Two 6002 ball bearings carry a slowly turning spindle. Their inner rings need a fixed distance piece between them, so that a locknut can clamp the whole stack against a shoulder.

From the lower bearing's upper face, the other bearing begins at 14.0 mm. The spindle is 15 mm in diameter. The inner rings are 20.4 mm across at their faces; the seals and outer rings beyond that must not be touched. Another sleeve, bore 28 mm, stands around the outside and does not turn.

Allow 2 kN of clamping force. The bearings are sealed, and the space between them is dry. One instrument takes one, so 120 a year.

The length, 14 mm, is the size that matters, and both ends must be square to the bore, or the clamp would bend the spindle. A turned sleeve gives both, and 120 a year suits a lathe. I take stainless 303, which cuts cleanly.

The bore is 15.1 mm: it slides over the spindle and leaves the centring to the bearings. The outside is 19 mm. That stays inside the 20.4 mm of the inner rings, so it cannot rub on a seal, and leaves 4.5 mm to the still sleeve around it.

All four edges have 0.3 mm chamfers, so no burr lies between the faces. The end face is then 15.7 to 18.4 mm across, or 72 mm², and 2 kN presses on it with 28 MPa. The steel takes that easily.

The part in build123d (millimetres):

```python
"""Inner spacer."""

from build123d import *

RACK_BEARING = (15, 32, 9)  # 6002
RACK_BEARING_Z = (36, 59)
INNER_SPACER = (19, 15.1)


def turned(profile):
    """A body of revolution about z from corners (diameter, z) or (diameter, z, chamfer)."""
    with BuildPart(mode=Mode.PRIVATE) as body:
        with BuildSketch(Plane.XZ) as half:
            Polygon(*[(c[0] / 2, c[1]) for c in profile], align=None)
            for d, z, size in (c for c in profile if len(c) == 3):
                chamfer(half.vertices().sort_by_distance((d / 2, z, 0))[0], size)
        revolve(axis=Axis.Z)
    return body.part


SPACER_L = RACK_BEARING_Z[1] - RACK_BEARING_Z[0] - RACK_BEARING[2]


def spacer(outside, bore, length):
    with BuildPart() as sleeve:
        add(turned([(bore, 0, 0.3), (outside, 0, 0.3), (outside, length, 0.3), (bore, length, 0.3)]))
    return sleeve.part


result = spacer(*INNER_SPACER, SPACER_L)
```
